A pair of thrust bearings in an aluminium housing needs its outer rings clamped against a shoulder, and this piece does it. Distances are from the bearings' outer face, outwards.

- Bearing: 26 mm outside; its outer ring offers a flat face from 22 to 25.4 mm diameter, with a seal inside that.
- Housing: M27 x 1 thread from 2 to 8 mm, core opened to 26.2 mm; a 27.4 mm recess continues to 12 mm.
- Inside it turns an 18 mm nut that reaches out to 8 mm.
- A brass-tipped M4 screw comes in from the side, 5 mm out, to lock the piece.
- Thrust: up to 3.4 kN against it if the axis jams.
- It must be tightened from the front with the shaft in place.
- 1000 a year.

Clamping must be square, so the thread and the bearing face are turned in one chucking, in 11SMnPb30, which threads cleanly.

A plain nose, 25.6 mm across and 3 mm long, passes through the 26.2 mm core and presses on the outer ring only. The bore is 22.4 mm: it clears the seal and leaves 2.2 mm all round the turning nut. The two faces meet on 113 mm², so 3.4 kN gives 30 MPa.

Behind the nose are 5 mm of M27 x 1 thread, all of it inside the housing's thread. The locking screw, 5 mm out, lands on it, and its brass tip spares the flanks. The ring is 8 mm long in all and ends level with the nut. Four slots, 3 mm wide and 1.5 deep, are milled across the outer face, so a tubular peg spanner can reach over the shaft. It is blackened against rust.

The part in CadQuery (millimetres):

```python
"""Retaining ring. M27 x 1; its nose, on z = 0, bears on the outer ring alone."""

import cadquery as cq

HOUSING_L = 48
PILOT_H = 3
RECESS_DEPTH = 4
RING_D = 27
FIXED_D = 26
FIXED_X = -39  # outer face of the bearing pair
SHOULDER_D = 22.4
FACE_X = -HOUSING_L - PILOT_H
RING_X = FACE_X + RECESS_DEPTH
RING_BORE, RING_NOSE_D, RING_NOSE_L, RING_EDGE = SHOULDER_D, FIXED_D - 0.4, 3, 0.7
RING_SLOT_W, RING_SLOT_DEPTH = 3, 1.5
LOCK_NUT_L = FIXED_X - RING_X

nose = cq.Workplane("XY").circle(RING_NOSE_D / 2).extrude(RING_NOSE_L)

ring = (
    cq.Workplane("XY")
    .workplane(offset=RING_NOSE_L)
    .circle(RING_D / 2)
    .extrude(LOCK_NUT_L - RING_NOSE_L)
    .edges("%CIRCLE")
    .chamfer(RING_EDGE)
    .union(nose)
    .faces(">Z")
    .workplane()
    .hole(RING_BORE)
)

# slots for the peg spanner
slot = (
    cq.Workplane("XY")
    .box(2 * RING_D, RING_SLOT_W, RING_SLOT_DEPTH, centered=(True, True, False))
    .translate((0, 0, LOCK_NUT_L - RING_SLOT_DEPTH))
)
for angle in (45, 135):
    ring = ring.cut(slot.rotate((0, 0, 0), (0, 0, 1), angle))

result = ring
```
